Three circuit boards hang below the battery of a survey drone, on a floor that also spreads their 5 W of heat. Coordinates are from the aircraft's middle, x aft, in mm.

1. The front edge is screwed up to a bulkhead with M3 at (-42, ±10). The belly shell's M3 screws pass at (-42, ±30).
2. A computer (26 g) has holes at (-27, ±24.5) and (31, ±24.5). Two 5 g radios have theirs at (45, -6), (73, -22), (45, 22) and (73, 6). All take M2.5 and hang 5 mm below.
3. The belly shell's tail is fixed at (86, ±15), also M2.5.
4. The battery slides past 0.7 mm above the floor, so nothing may stand up behind the bulkhead or hold the tail from above.
5. A screwdriver must reach screws above, at (-8, ±50.5) and (98, ±24). The boards' leads come down past the front corners, near (-45, ±47).
6. Make 250 a year.

Heat and flatness point to aluminium sheet: 1 mm 5052-H32, laser-cut and left flat.

The boards need threads below and nothing above. Press-in standoffs give both, in ten holes of 4.2 mm, drilled and reamed after cutting so that the fit is even. Four 3.4 mm holes take the M3 screws in front.

The sheet is 152 mm long and 106 mm wide, tapering toward the tail. Notches 7 mm wide let the screwdriver past at all four places.

Held only in front, it is a weak cantilever. Sheet and boards weigh about 75 g, and under that it droops roughly 0.5 mm, away from the battery. Real stiffness comes only once the belly shell is screwed on at the tail. A thicker sheet would help, but at 38 g a millimetre.

The part in FreeCAD (millimetres):

```python
"""Bay floor."""

import FreeCAD as App
import Part
from FreeCAD import Vector

CORNERS = ((-1, 1), (1, 1), (1, -1), (-1, -1))  # signs of x and y for the computer's four holes
M3_CLEAR = 3.4
LEDGE_X = -42
SHELL_SCREWS = [(x, s * y) for x, y in ((-52, 50.5), (-8, 50.5), (98, 24)) for s in (-1, 1)]
FLOOR_T = 1
STANDOFF_D = 4.2
DRIVER_NOTCH = 7
FLOOR_SCREWS, BELLY_FRONT, BELLY_REAR = [(LEDGE_X, -10), (LEDGE_X, 10)], [(LEDGE_X, -30), (LEDGE_X, 30)], [(86, -15), (86, 15)]
FLOOR_OUTLINE = [(-48, 38), (-34, 38), (-34, 53), (30, 53), (78, 47), (98, 32), (104, 12)]
COMPUTER_X, COMPUTER_HOLES, RADIO_AT, RADIO_HOLES = 2, [(sx * 29, sy * 24.5) for sx, sy in CORNERS], [(59, -14), (59, 14)], [(-14, -8), (14, 8)]
STANDOFFS = {"computer": [(COMPUTER_X + x, y) for x, y in COMPUTER_HOLES], "radios": [(a + x, b - y) for a, b in RADIO_AT for x, y in RADIO_HOLES], "belly": BELLY_REAR}


def both_sides(half):
    """An outline from its half on +y."""
    return [*half, *((x, -y) for x, y in half[::-1])]


def driver_notch():
    """A round-ended notch about the origin, open towards +x."""
    r = DRIVER_NOTCH / 2
    end = Part.Arc(Vector(0, r, 0), Vector(-r, 0, 0), Vector(0, -r, 0)).toShape()
    sides = Part.makePolygon([Vector(0, -r, 0), Vector(DRIVER_NOTCH, -r, 0), Vector(DRIVER_NOTCH, r, 0), Vector(0, r, 0)])
    return Part.Face(Part.Wire([end] + sides.Edges)).extrude(Vector(0, 0, FLOOR_T))


points = [Vector(x, y, 0) for x, y in both_sides(FLOOR_OUTLINE)[::-1]]
floor = Part.Face(Part.makePolygon(points + points[:1])).extrude(Vector(0, 0, FLOOR_T))
floor = floor.makeFillet(4, [e for e in floor.Edges if e.BoundBox.ZLength > FLOOR_T / 2])

cuts = []
for d, holes in ((M3_CLEAR, FLOOR_SCREWS + BELLY_FRONT), (STANDOFF_D, sum(STANDOFFS.values(), []))):
    for x, y in holes:
        cuts.append(Part.makeCylinder(d / 2, FLOOR_T, Vector(x, y, 0)))
for (x, y), outward in zip(SHELL_SCREWS[2:], (-90, 90, 0, 0)):
    place = App.Placement(Vector(x, y, 0), App.Rotation(Vector(0, 0, 1), outward))
    cuts.append(driver_notch().transformed(place.toMatrix()))

result = floor.cut(cuts)
Part.show(result)
```
